Design the floor of the open compartment in a flat-packed coffee table. Magazines lie on it, 150 N spread, and it may sag 3 mm.

Take heights from the floor, depths from the table's centre line (front negative). The two ends have inner faces 1014 apart. The shelf's upper face is at 203, level with the top edges of the drawer fronts, whose back faces are at -245. Fingers reach down behind each front into a recess 16 deep and need at least 16 in all; pens should not fall through. Drawer boxes pass beneath, with their tops at 184.

A divider 15 thick supports the shelf at mid-length from -228 to 258; its height will follow yours. A partition 15 thick stands along the centre line. The back's outer face is at 273, and the shelf covers the back. The upper face is on view, and only a screwdriver is used at home. 600 a year.

With the divider in the middle, each half spans about 500 and carries 75 N. In 15 mm MDF, 515 deep, that sags about 0.3 mm at 2,500 MPa. The underside then lies at 188, which leaves 4 above the drawer boxes.

The front edge stops at -242. The 3 mm gap adds to the recess to give fingers 19, and beside the recess it is too narrow for a pen. The rear edge is flush with the back's outer face.

The panel is routed and lacquered black. Two cams and two dowels at each end hold it, with the cam bores in the underside, where they are out of sight. The divider's bolts and dowels enter the same face. Only two dowel holes, 11 deep, are in the upper face, and the partition covers them. The two long upper edges are rounded to 3, where hands and magazines pass.

CAD program (OpenSCAD, mm):

```openscad
// Shelf, drawn upside down: front edge toward +Y, origin at its own middle, 15.5 behind the table's centre line.

$fn = 96;

LENGTH = 1100;
WIDTH = 600;
MIRROR_BED = 2;
OVERHANG = 25;
END_T = 18;
BOARD = 15;
EDGE_R = 3;
SET_IN = 2;  // mirrors and back lie behind the edges of the ends
PLINTH_SET_IN = 32;
MIRROR_T = 4;
FRONT_T = 22;
SHELF_GAP = 3;  // the shelf runs up to the fronts
PITCH = 32;
CAM_D = 15;
CAM_H = 12;
CAM_BACK = 34;
AXIS = BOARD / 2;
BOLT_PILOT = 5;
DOWEL_D = 8;
DOWEL_L = 30;
DOWEL_IN = 10;
FACE_DEPTH = DOWEL_IN + 1;
SHELF_CAM_IN = 45;
PARTITION_CAM_X = 256;
BODY_W = WIDTH - 2 * OVERHANG;
INNER_L = LENGTH - 2 * (OVERHANG + END_T);
REAR_Y = BODY_W / 2 - SET_IN;
BOX_Y = -REAR_Y + MIRROR_T + MIRROR_BED + FRONT_T;
SHELF_W = REAR_Y - BOX_Y - SHELF_GAP;
SHELF_Y = REAR_Y - SHELF_W / 2;
PLINTH_Y = -BODY_W / 2 + PLINTH_SET_IN + BOARD;
BACK_Y = REAR_Y - BOARD;
DIVIDER_L = BACK_Y - PLINTH_Y;
DIVIDER_Y = PLINTH_Y + DIVIDER_L / 2;

eps = 0.01;

function pair(offset) = [-offset, offset];

SHELF_CAM = SHELF_W / 2 - SHELF_CAM_IN;
DIVIDER_CAM = DIVIDER_L / 2 - SHELF_CAM_IN;

// The underside of the shelf lies on the XY plane, the top at -BOARD
module board() {
    rotate([90, 0, 90])
        linear_extrude(INNER_L, center = true)
            hull() {
                translate([-SHELF_W / 2, EDGE_R - BOARD])
                    square([SHELF_W, BOARD - EDGE_R]);
                for (y = pair(SHELF_W / 2 - EDGE_R))
                    translate([y, EDGE_R - BOARD])
                        circle(EDGE_R);
            }
}

// Hole in the underside, open toward +Z
module underside_hole(d, depth) {
    translate([0, 0, -depth])
        cylinder(d = d, h = depth + eps);
}

difference() {
    board();

    // Divider: cam bolts and dowels in the underside
    for (hole = [[DIVIDER_CAM, BOLT_PILOT], [DIVIDER_CAM - PITCH, DOWEL_D]])
        for (y = pair(hole[0]))
            translate([0, SHELF_Y - DIVIDER_Y + y, 0])
                underside_hole(hole[1], FACE_DEPTH);

    // Partition: dowels in the top
    for (x = pair(PARTITION_CAM_X))
        translate([x, SHELF_Y, -BOARD - eps])
            cylinder(d = DOWEL_D, h = FACE_DEPTH + eps);

    // Ends: cam bolts and dowels in the edges, cams in the underside
    for (s = [-1, 1])
        for (hole = [[SHELF_CAM, CAM_BACK], [SHELF_CAM - PITCH, DOWEL_L - DOWEL_IN + 1]])
            for (y = pair(hole[0]))
                translate([s * (INNER_L / 2 - hole[1]), y, -AXIS])
                    rotate([0, s * 90, 0])
                        cylinder(d = DOWEL_D, h = hole[1] + eps);
    for (x = pair(INNER_L / 2 - CAM_BACK), y = pair(SHELF_CAM))
        translate([x, y, 0])
            underside_hole(CAM_D, CAM_H);
}
```
